Springs push this plate against a brake lining, and an electromagnet pulls it back by 0.15 mm.

The magnet's inner pole runs from 10.2 to 18.6 mm diameter and its outer pole from 29 to 38 mm. Six springs, 2.8 mm across, press on a 33.5 mm circle with 109 N in all. On the same circle, 120° apart and midway between springs, stand three fixed 4 mm pins along the axis; they are all that can guide the plate and stop it turning. The lining on the far side covers 21 to 28.5 mm and drags with 0.54 N m. A 9.5 mm shaft turns through the middle, and the brake sits in a 38 mm bore. Make 4,000 a year, for dry running at up to 120 °C.

It has to carry flux, so it is soft steel, S235. At the edge of the inner pole a 2.8 mm plate offers π × 18.6 × 2.8 = 164 mm² to the pole's 190 mm², which is close enough not to choke the magnet.

The outside is 37.4 mm, to cover nearly all the outer pole and still move in the 38 mm bore. Guide holes of 4.3 mm on the 33.5 mm circle would break through that rim, so they are open slots. They leave 0.15 mm on each side of a pin. Friction loads each pin with only 0.54 / 0.01675 / 3 = 11 N, so plain cut edges will do. The 10.8 mm bore clears the shaft.

The blank is laser cut. Both faces are then ground, since the thickness enters the 0.15 mm gap directly.

The model, in build123d:

```python
"""Brake armature. Three open slots slide on the fixed pins (SPACER below), which centre it and take its torque."""

from build123d import *

POLE_CIRCLE = 33.5
ARMATURE_D = 37.4
ARMATURE_BORE = 10.8
ARMATURE_T = 2.8
SPACER_SLOT = 4.3
SPACER_ANGLES = (30, 150, 270)

with BuildPart() as armature:
    with BuildSketch():
        Circle(ARMATURE_D / 2)
        Circle(ARMATURE_BORE / 2, mode=Mode.SUBTRACT)
        with PolarLocations(POLE_CIRCLE / 2, len(SPACER_ANGLES), SPACER_ANGLES[0]):
            Circle(SPACER_SLOT / 2, mode=Mode.SUBTRACT)
            Rectangle(SPACER_SLOT, SPACER_SLOT, align=(Align.MIN, Align.CENTER), mode=Mode.SUBTRACT)
    extrude(amount=ARMATURE_T)

result = armature.part
```
